This disc is the back of a rotor that spins a wafer cassette at up to 3,000 rpm. It joins the cage to the motor's shaft.

- Datum: the axis and the face under the cage; x right, y up, with the rotor upright.
- Cage: 8 mm rods at (0, 54) and (±58.7, -12.5); 7 mm studs at (±41.5, 0), reaching 3 mm forward to the cassette; four guide bars within radius 90.
- Behind: a hub, 40 mm outside and 20 mm inside, on a shaft that ends 12 mm behind the face. One M6 screw enters it from the front, with a bonded seal under its head, 11 mm across and 1 mm thick.
- Balance: the cassette weighs 0.6 kg, centred 3 mm below the axis. The disc should offset part of this.
- Room: nozzle tips at radius 140; the bowl's back 13 mm behind the face. The rotor leaves through a 290 mm mouth.
- Media: deionized water, hydrogen peroxide.
- 200 a year.

Turned from a laser-cut blank of 316L, the disc runs true and can be welded to cage and hub. It is 260 mm across, 10 mm clear of the nozzles and 15 mm clear of the mouth all round.

It is 8 mm thick over the middle 170 mm, where the rods and nearly all of the guides' ends stand. From there the front tapers to a 4 mm rim, which saves mass where it adds most inertia. 

Rods and studs stand in seats 3 mm deep, which place them for welding. A 19.9 mm spigot centres the hub. It also thickens the floor under the screw's head to 5 mm, since the counterbore leaves only 2 mm of the disc. The counterbore, 6 mm deep, keeps the head clear of the cassette: on its seal the head stands 1 mm proud of the face, and the studs hold the cassette 3 mm off.

Three pockets low in the back remove 3.6 g each at radius 72, about 770 g·mm of the cassette's 600 × 3 = 1,800 g·mm.

CAD program (OpenSCAD, mm):

```openscad
// Rotor disc.

$fn = 240;

CLEAR = 6.6;  // M6
WELD_PLAY = 0.1;
DISC_D = 260;
DISC_FLAT_D = 170;
DISC_T = 8;
DISC_RIM = 4;
// in its back, for balance: diameter, depth; angles
DISC_POCKET = [12, 4];
DISC_POCKET_R = 72;
DISC_POCKETS = [-107, -93, -79];
ROD_D = 8;
ROD_SEAT = 3;
RETAINER_V = 54;
SIDE_ROD_R = 60;
SIDE_ROD_ANGLES = [-12, -168];
STUD_U = 41.5;
STUD_D = 7;
DISC_SPIGOT = 3;
BOLT_SINK = 6;
BOLT_SINK_D = 11.5;
NOSE_D = 20;
eps = 0.01;

function polar(radius, angle) = radius * [cos(angle), sin(angle)];

// To revolve about z: (radius, depth) points, with depth 0 at z = 0.
module half_section(points) {
    polygon([for (p = points) [p[0], -p[1]]]);
}

// Holes from their mouths, down or up.
module drill(d, depth, places, up = false) {
    for (p = places)
        translate(p)
            translate([0, 0, up ? -eps : -depth])
                cylinder(d = d, h = depth + eps);
}

spigot = (NOSE_D - WELD_PLAY) / 2;  // centres the hub

module disc() {
    difference() {
        rotate_extrude()
            half_section([
                [0, 0],
                [DISC_FLAT_D / 2, 0],
                [DISC_D / 2, DISC_T - DISC_RIM],
                [DISC_D / 2, DISC_T],
                [spigot, DISC_T],
                [spigot, DISC_T + DISC_SPIGOT],
                [0, DISC_T + DISC_SPIGOT]
            ]);

        // Counterbored bolt hole
        drill(CLEAR, DISC_T + DISC_SPIGOT + eps, [[0, 0, 0]]);
        drill(BOLT_SINK_D, BOLT_SINK, [[0, 0, 0]]);

        // Rod seats
        drill(ROD_D + WELD_PLAY, ROD_SEAT, [
            [0, RETAINER_V, 0],
            for (a = SIDE_ROD_ANGLES) [each polar(SIDE_ROD_R, a), 0]
        ]);

        // Stud seats
        drill(STUD_D + WELD_PLAY, ROD_SEAT, [for (side = [-1, 1]) [side * STUD_U, 0, 0]]);

        // Balance pockets
        drill(DISC_POCKET[0], DISC_POCKET[1],
              [for (a = DISC_POCKETS) [each polar(DISC_POCKET_R, a), -DISC_T]], up = true);
    }
}

disc();
```
